A laboratory refrigerator's cold chamber needs a left side wall, 2,000 a year, that closes the end of a wrapped 0.76 mm steel sheet and carries one end of four shelves with 45 kg each, 882 N in all. From the chamber's floor and the cabinet's front plane, the wrapped sheet forms the floor, the rear wall 705 mm back, the ceiling 1,531 mm up and, above the door opening's top at 1,298 mm, a bulkhead 50 mm back; beside the opening the wall must reach forward to 28 mm, where a plastic strip has a 0.76 mm step for it. Two shelf uprights have 3.4 mm holes 67.5, 108.5, 549.5 and 590.5 mm back, at heights of 26, 416, 806 and 1,196 mm; 50 mm of foam is bonded behind, and the inside is damp, at 2 to 8 °C, and wiped with detergent or ethanol.

The shelves' load is spread over 16 rivets: 882 N / 16 = 55 N each on average, which is 55 / (3.2 x 0.76 mm) = 23 MPa on the edge of a hole. Steel DC01 of 0.76 mm carries that easily, with the foam holding it flat from behind.

The wall is laser cut and folded, spot welded to the wrapped sheet and then powder coated with it, so that the coating also covers the weld marks and cut edges. It does not seal the joints: the wrapped sheet's edges stop 1 mm short of the wall, and powder does not reach between the lapped sheets, where damp and cleaning water would rust the bare steel. After coating, this 1 mm gap is therefore filled from inside the chamber, all along the seam and on to the wall's front edge, with neutral-cure silicone, which gives off no acid that would attack the steel.

Flanges 18 mm deep at the rear, top and bottom lap the outside of the wrapped sheet. They lie in the foam space, so the chamber has no flange edges to catch dirt, and they back the seam while the foam rises. The front has no flange. Above the opening the wall ends at the bulkhead; beside the opening it runs 21 mm further forward and lies flush in the plastic strip's step. Along the bulkhead, 233 mm high, no flange backs the 1 mm gap, and the rising foam would come through it into the chamber; so the silicone goes in before the foam is poured, and has a day to cure. Even if the foam pressed with 1 bar, or 0.1 MPa, the 1 mm wide filling would carry only 0.1 N per mm of seam, on two faces 0.76 mm deep: 0.1 / (2 x 0.76) = 0.07 MPa, where cured silicone holds about 0.5 MPa.

The part in FreeCAD (millimetres):

```python
"""Left liner.

The origin lies on the room's floor, 474 mm below the chamber's floor, in the cabinet's front plane and midway between its sides.
Seen from the front, x points toward the viewer, y to the right and z up.
"""

import math
import FreeCAD as App
import Part
from FreeCAD import Vector

DEPTH = 755
SKIN = 0.76
WALL = 50
LAP = 22
IN_Y, IN_X, IN_LOW, IN_TOP, LINTEL = 330, WALL - DEPTH, 474, 2005, 1772  # chamber; top of its opening
LINER_EDGE = -28
PILASTER_X = (-88, -570)
PILASTER_Z = 485
PILASTER_L = 1200
PILASTER_RIVETS = [(x, z) for x in (-20.5, 20.5) for z in range(15, PILASTER_L, 390)]
RIVET_HOLE = 3.4
BEND = max(SKIN, 1)  # inner radius


def block(x0, x1, y0, y1, z0, z1):
    return Part.makeBox(x1 - x0, y1 - y0, z1 - z0, Vector(x0, y0, z0))


def rounded(points, radius):
    """Edges along a line whose square corners are rounded."""
    edges, here = [], points[0]
    for before, corner, after in zip(points, points[1:], points[2:]):
        back, on = (before - corner).normalize(), (after - corner).normalize()
        start, end = corner + back * radius, corner + on * radius
        middle = corner + (back + on) * (radius * (1 - math.sqrt(0.5)))
        edges.append(Part.LineSegment(here, start).toShape())
        edges.append(Part.Arc(start, middle, end).toShape())
        here = end
    edges.append(Part.LineSegment(here, points[-1]).toShape())
    return edges


def fold(outer, inner, along):
    """Bent sheet between its outer and inner lines, extruded along a vector."""
    edges = rounded(outer, BEND + SKIN)
    edges.append(Part.LineSegment(outer[-1], inner[-1]).toShape())
    edges += rounded(inner[::-1], BEND)
    edges.append(Part.LineSegment(inner[0], outer[0]).toShape())
    return Part.Face(Part.Wire(edges)).extrude(along)


def make_liner_side():
    x0, x1 = IN_X - 2 * SKIN, SKIN - WALL
    y0, y1 = -IN_Y - SKIN, -IN_Y - SKIN + LAP - 4
    z0, z1 = IN_LOW - 2 * SKIN, IN_TOP + 2 * SKIN
    t = SKIN

    # A sheet with flanges at the back, bottom and top; the corners are relieved and lap shut.
    relief = BEND + t + 0.5
    a, b = x0 + relief, z0 + relief
    across = fold(
        [Vector(x1, y0, b), Vector(x0, y0, b), Vector(x0, y1, b)],
        [Vector(x1, y0 + t, b), Vector(x0 + t, y0 + t, b), Vector(x0 + t, y1, b)],
        Vector(0, 0, z1 - z0 - 2 * relief),
    )
    upright = fold(
        [Vector(a, y1, z0), Vector(a, y0, z0), Vector(a, y0, z1), Vector(a, y1, z1)],
        [Vector(a, y1, z0 + t), Vector(a, y0 + t, z0 + t), Vector(a, y0 + t, z1 - t), Vector(a, y1, z1 - t)],
        Vector(x1 - a, 0, 0),
    )
    flanges = [
        block(x0, x0 + t, y0 + relief, y1, z0, z1),
        block(x0 + t + 0.4, x1, y0 + relief, y1, z0, z0 + t),
        block(x0 + t + 0.4, x1, y0 + relief, y1, z1 - t, z1),
    ]
    # No flange at the front: silicone closes the gap along the bulkhead, and cures before the foam is poured.
    edge = block(-WALL, LINER_EDGE, y0, -IN_Y, IN_LOW + 1.5, LINTEL)
    side = across.multiFuse([upright, *flanges, edge]).removeSplitter()

    reach = 6
    holes = [
        Part.makeCylinder(RIVET_HOLE / 2, 2 * reach, Vector(px + x, -IN_Y - reach, PILASTER_Z + z), Vector(0, 1, 0))
        for px in PILASTER_X
        for x, z in PILASTER_RIVETS
    ]
    return side.cut(Part.makeCompound(holes))


result = make_liner_side()
Part.show(result)
```
